Design the upper half of a steering gear case that stands over a robot's wheel. Heights start at the joint with the lower half; y runs inboard from the steering axis.

The lower half enters by 6 mm with a 46.95 mm round pilot on the axis and a 26 mm one at y = 28.8. Its M4 screws come up at (±16, −29.5) and (0, 58). Inside turn a 44.8 mm gear, with its hub up to 31, and a 16 mm pinion at y = 28.8. A 6001 bearing sits from 33 to 41. The gear motor, 32 mm across, has its face at 45, a 16 mm spigot and two M3 at x = ±13. A 24.6 mm angle sensor sits on the axis at 45, with a 22 mm spigot that reaches 2 mm down.

A cover closes the top at 73, with M3 at (±16, −29.5) and (±23.5, 42). Two cheek plates, 54 mm apart, carry the case by M5 at y/height 26/52 and 58/18. Keep inside y = 70. The bearing takes 0.9 kN. Outdoors; 180 a year.

Gear mesh and bearing line both depend on this piece, so I mill it from solid 6061-T6. The gear room, pilot bore and bearing seat are cut in one set-up from below.

The 47 mm bore takes the lower half's pilot and clears the gear by 1.1 mm. A pocket beside it, up to y = 48, takes the pinion. Above lies a 12 mm floor, from 33 to 45, that holds both bearing and motor. The 28 mm seat, 8 mm deep, sees 900 / (28 × 8) = 4 MPa.

From the top, a well 33 mm wide and 28 mm deep lets motor and sensor stand inside the case, so the cover above stays lower. The flanks are 54 mm apart where the cheek plates bear, with tapped holes from each side.

To save weight, a 15 mm deep pocket in the back leaves a 3 mm wall to the well. Two hollows in the outer face leave three upright ribs, and the outer two hold the front screws.

CAD program (build123d, mm):

```python
"""Upper housing. z starts at the ground under the wheel, so the joint with the lower half, the brief's height 0, is at z = 220."""

import math
from build123d import *

HOUSING_D, HOUSING_BACK = 54, 66
HOUSING_SPLIT = 220
HOUSING_TOP = 293
TOP_BEARING_Z = 253
MODULE = 0.8
GEAR_TEETH = 54
PINION_TEETH = 18
MOTOR_Y = MODULE * (GEAR_TEETH + PINION_TEETH) / 2
MOTOR_Z = 265
MOTOR_SCREW_X = 13
RIBS = [(-16, -29.5), (16, -29.5)]
HOUSING_SCREWS = [*RIBS, (0, 58)]
COVER_SCREWS = [*RIBS, (-23.5, 42), (23.5, 42)]
SLIDER_SCREWS = [(26, 272), (58, 238)]
CLEAR = {3: 3.4, 4: 4.5, 5: 5.5, 6: 6.6, 8: 9}
SEAT_FIT = 0.01  # bearing seats are this much under the ring's size
CUT = Mode.SUBTRACT
UP = (0, 0, 1)
FORE = (1, 0, 0)
LEFT = (0, 1, 0)


def outline(points):
    """A face through corners (u, v), or (u, v, radius) where they are rounded."""
    spots, stops, edges = [Vector(p[0], p[1]) for p in points], [], []
    for k, (point, here) in enumerate(zip(points, spots)):
        radius = point[2] if len(point) > 2 else 0
        if not radius:
            stops.append((here, None, here))
            continue
        back, on_ = (spots[k - 1] - here).normalized(), (spots[(k + 1) % len(spots)] - here).normalized()
        half = math.acos(back.dot(on_)) / 2
        reach = radius / math.tan(half)
        stops.append((here + back * reach, here + (back + on_).normalized() * (radius / math.sin(half) - radius), here + on_ * reach))
    for (start, middle, end), following in zip(stops, stops[1:] + stops[:1]):
        if middle is not None:
            edges.append(Edge.make_three_point_arc(start, middle, end))
        if (following[0] - end).length > 1e-6:
            edges.append(Edge.make_line(end, following[0]))
    return Face(Wire(edges))


def panel(u0, u1, v0, v1, radius=0):
    return outline([(u0, v0, radius), (u1, v0, radius), (u1, v1, radius), (u0, v1, radius)])


def along_y(face, y0, y1, mode=Mode.ADD):
    """Extrudes an (x, z) sketch."""
    extrude(Plane.XZ.offset(-y0) * face, y1 - y0, dir=LEFT, mode=mode)


def along_z(face, z0, z1, mode=Mode.ADD):
    """Extrudes an (x, y) sketch."""
    extrude(Plane.XY.offset(z0) * face, z1 - z0, dir=UP, mode=mode)


def on(point, way):
    """A place at that point whose z looks that way."""
    return Plane(origin=point, z_dir=way).location


def rounds(diameter, places, start, end, mode=Mode.ADD):
    """A round boss, or with CUT a hole, along the z of each place."""
    with Locations(*[place * Pos(0, 0, (start + end) / 2) for place in places]):
        Cylinder(diameter / 2, abs(end - start), mode=mode)


def round_x(diameter, spots, x0, x1, mode=Mode.ADD):
    rounds(diameter, [on((0, y, z), FORE) for y, z in spots], x0, x1, mode)


def round_z(diameter, spots, z0, z1, mode=Mode.ADD):
    rounds(diameter, [Pos(x, y) for x, y in spots], z0, z1, mode)


CENTRE = [(0, 0)]
TOP_SEAT = TOP_BEARING_Z + 8
FLUTE_FLOOR = -28
BACK_POCKET, BACK_POCKET_FLOOR = (-23, 23, 244, 289, 6.5), 51  # lightens the housing
MOTOR_WELL = (-16.5, 16.5, -22, 48, 6.5)  # under the cover, for the gear motor and the angle sensor


def flutes():
    """The two hollows that leave three upright ribs on the housing's outer side."""
    side = [(11, HOUSING_TOP + 8), (11, HOUSING_SPLIT - 8), (3.5, HOUSING_SPLIT - 8), (3.5, HOUSING_TOP - 16, 3)]
    return outline(side + [(-x, *rest) for x, *rest in side[::-1]])


half = HOUSING_D / 2
flank = [(half, HOUSING_BACK, 4), (half, 12, 9), (half + 3, 6, 2), (half, 0, 9), (half, -10, 20), (21, -22, 9), (21, -35, 4.5)]
with BuildPart() as part:
    along_z(outline(flank + [(-x, y, r) for x, y, r in flank[::-1]]), HOUSING_SPLIT, HOUSING_TOP)
    along_y(flutes(), -36, FLUTE_FLOOR, CUT)
    round_z(47, CENTRE, HOUSING_SPLIT, TOP_BEARING_Z, CUT)
    along_z(panel(-21, 21, 0, 48, 11), HOUSING_SPLIT, TOP_BEARING_Z, CUT)
    along_z(panel(*MOTOR_WELL), MOTOR_Z, HOUSING_TOP, CUT)
    along_y(panel(*BACK_POCKET), BACK_POCKET_FLOOR, HOUSING_BACK, CUT)
    round_z(28 - SEAT_FIT, CENTRE, TOP_BEARING_Z, TOP_SEAT, CUT)  # 6001 seat
    round_z(22, CENTRE, TOP_SEAT, MOTOR_Z, CUT)
    round_z(16.1, [(0, MOTOR_Y)], TOP_BEARING_Z, MOTOR_Z, CUT)
    round_z(CLEAR[3], [(x, MOTOR_Y) for x in (-MOTOR_SCREW_X, MOTOR_SCREW_X)], TOP_BEARING_Z, MOTOR_Z, CUT)
    round_z(4, HOUSING_SCREWS, HOUSING_SPLIT, HOUSING_SPLIT + 12, CUT)
    round_z(3, COVER_SCREWS, HOUSING_TOP - 10, HOUSING_TOP, CUT)
    for side in (-1, 1):
        round_x(5, SLIDER_SCREWS, side * (half - 13), side * half, CUT)

result = part.part
```
